A plastic anvil sits on the steel jaw of a pair of pruning shears and tries to tip sideways at every cut. This fastener clamps the two together for life.

- Stack, from the visible side: 4 mm hardened steel, 3.5 mm glass-filled nylon, then a 0.8 mm steel washer with a 4.3 mm bore.
- Holes in steel and nylon: 4.1 mm.
- Behind the washer there is 1.7 mm of depth before the tail would stand proud.
- The visible side is wiped by twigs and must not snag.
- Setting must not crack the nylon.
- Outdoors, in sap and rain.
- 100,000 a year.

A solid tail takes a hard blow to upset, and that blow would go into the nylon. So the rivet has a hollow tail that is rolled outward.

It is cold-headed from soft C10C steel, which rolls without splitting, and nickel plated. The shank is 4 mm in the 4.1 mm holes. The 2.8 mm bore leaves a 0.6 mm wall to roll and reaches only 1.2 mm into the stack, so the shank stays solid through the steel and nearly all of the nylon.

Rolled, the tail is 6 mm across, which overlaps the washer's bore by 0.85 mm all round, and it stands 0.6 mm high, well inside the depth available. The head is 7 mm across and 1 mm high with a rounded rim, so twigs slide over it.

The part in CadQuery (millimetres):

```python
"""Anvil rivet. As set: the hollow tail is rolled over its washer behind the anvil."""

import cadquery as cq

JAW_T = 4
RIVET_D = 4
RIVET_HEAD_D = 7
RIVET_HEAD_H = 1
RIVET_BORE_D, RIVET_BORE_DEPTH, RIVET_ROLL_D, RIVET_ROLL_H = 2.8, 1.2, 6, 0.6
ANVIL_WEB, RIVET_WASHER_T = 3.5, 0.8  # the web stands under the cut, and the rivet is rolled over an ISO 7089 M4 washer
RIVET_GRIP = JAW_T + ANVIL_WEB + RIVET_WASHER_T


def corner(x, y):
    return cq.selectors.NearestToPointSelector((x, y, 0))


r, head, roll, bore = RIVET_D / 2, RIVET_HEAD_D / 2, RIVET_ROLL_D / 2, RIVET_BORE_D / 2
end, floor = -RIVET_GRIP - RIVET_ROLL_H, RIVET_BORE_DEPTH - RIVET_GRIP

# An outline (r, z), revolved about Z.
outline = (
    cq.Sketch()
    .polygon([
        (0, RIVET_HEAD_H), (head, RIVET_HEAD_H - 0.1), (head, 0), (r, 0), (r, -RIVET_GRIP), (roll, -RIVET_GRIP),
        (roll, end), (bore, end), (bore, floor), (0, floor), (0, RIVET_HEAD_H),
    ])
    .vertices(corner(head, RIVET_HEAD_H - 0.1)).fillet(0.5).reset()
    .vertices(corner(roll, end)).fillet(0.3).reset()
    .vertices(corner(bore, end)).fillet(0.6).reset()
    .vertices(corner(bore, floor)).fillet(0.3).reset()
)

result = cq.Workplane("XZ").placeSketch(outline).revolve(360, (0, 0, 0), (0, 1, 0))
```
